Pairs of these jaws, face to face, grip the blades of 200 A fuses; another pair grips a bus duct's earth tab as the switch is hung on it. A switch holds seven pairs, so 21,000 jaws are needed a year. Seen from the middle of a pair, on its seat, the fuse blade is 4.8 mm thick and 28.6 mm high with its centre 42 mm up, and the earth tab, also 4.8 mm thick, comes to within 20 mm of the seat. Each jaw has an M5 screw 16 mm out, and at the fuses a moulded rib 23.2 mm out; along the fuse, its body begins 14.4 mm to one side and a moulded fork 13.5 mm to the other. At each fuse's load end a 4 mm spring pin, up to 4.4 mm thick above its hole, stands between the jaws, 45 mm high and 2.9 mm from their middle toward the fork; a notch in the fuse blade passes it. A stainless spring leaf, 0.8 mm thick, lies on each jaw's foot under the same screw and presses on the back of the leg 28 mm up. A pair carries 200 A at up to 3.5 A/mm², indoors, and must keep its grip through repeated fuse changes.

A jaw has to conduct and spring at once. Pure copper would soon lose its grip, so I use CuCr1Zr, 2 mm thick and silvered. It is 26 mm wide, which fits between fuse body and fork; the leg carries 100 / (2 x 26) = 1.9 A/mm².

The shape is an L. The foot reaches 23 mm out, and at the fuses the rib, 0.2 mm beyond it, keeps the jaw from turning under its single screw. The leg rises straight to 39 mm, so it bears on about 11 mm of the fuse blade's height, and on more of the earth tab. Above that it leans out by 15° and opens a mouth 9.2 mm wide for a 4.8 mm blade.

One shape for fuses and earth brings the number to 21,000 a year, which pays for a blanking die and multi-slide tooling. With upright legs an empty pair would stand 4.8 mm apart, just the blade's thickness, and the jaws would have no grip of their own. So the bend stops 0.7° short of square and each leg leans in by 0.4 mm at the knee, where an empty pair with no pin in it stands 4.0 mm apart. The pin holds its empty pair up to 4.4 mm apart, but the blade still parts the legs by 4.8 mm and so frees them of it. The earth tab strains the leg most, as its edge bears only 16 mm above the bend: it pushes the leg back by 0.19 mm there, for at most 3 x 120,000 x 1 x 0.19 / 16² = 270 MPa, and the aged strip yields at 380 MPa.

CAD program (OpenSCAD, mm):

```openscad
// Fuse jaw.

$fn = 96;

M5_HOLE = 5.5;
LEAD_IN = 15;
FUSE_BLADE = [4.8, 28.6];
JAW = 2;
JAW_WIDTH = 26;
JAW_KNEE = 39;
JAW_GRIP = 0.4;  // the free leg leans in by this at the knee; the blade pushes it back
JAW_SCREW = 16;
STRAP_HALF = 23;

eps = 0.01;
leg = (FUSE_BLADE[0] + JAW) / 2;
bend = 1.5 * JAW;  // radius of the middle line; the inside radius is one thickness

foot_centre = [leg + bend, JAW / 2 + bend];
knee_centre = [leg - JAW_GRIP + bend, JAW_KNEE - bend * tan(LEAD_IN / 2)];
lean = atan(JAW_GRIP / (knee_centre[1] - foot_centre[1]));

function polar(radius, angle, centre = [0, 0]) =
    centre + radius * [cos(angle), sin(angle)];

function arc(radius, start, end, centre, steps) =
    [for (i = [0 : steps]) polar(radius, start + (end - start) * i / steps, centre)];

tip = polar(10, 90 - LEAD_IN, [leg - JAW_GRIP, JAW_KNEE]);

// One face of the bent sheet, from the end of the foot to the tip, by its bend radius.
function face(radius) = concat(
    [[STRAP_HALF, foot_centre[1] - radius]],
    arc(radius, 270, 180 + lean, foot_centre, 24),
    arc(radius, 180 + lean, 180 - LEAD_IN, knee_centre, 4),
    [polar(radius - bend, 180 - LEAD_IN, tip)]
);

// Bent sheet along its middle line.
module section() {
    outside = face(bend + JAW / 2);
    inside = face(bend - JAW / 2);
    polygon(concat(outside, [for (i = [len(inside) - 1 : -1 : 0]) inside[i]]));
}

module jaw() {
    difference() {
        rotate([90, 0, 0])
            linear_extrude(JAW_WIDTH, center = true)
                section();
        translate([JAW_SCREW, 0, -eps])
            cylinder(d = M5_HOLE, h = JAW + 2 * eps);
    }
}

jaw();
```
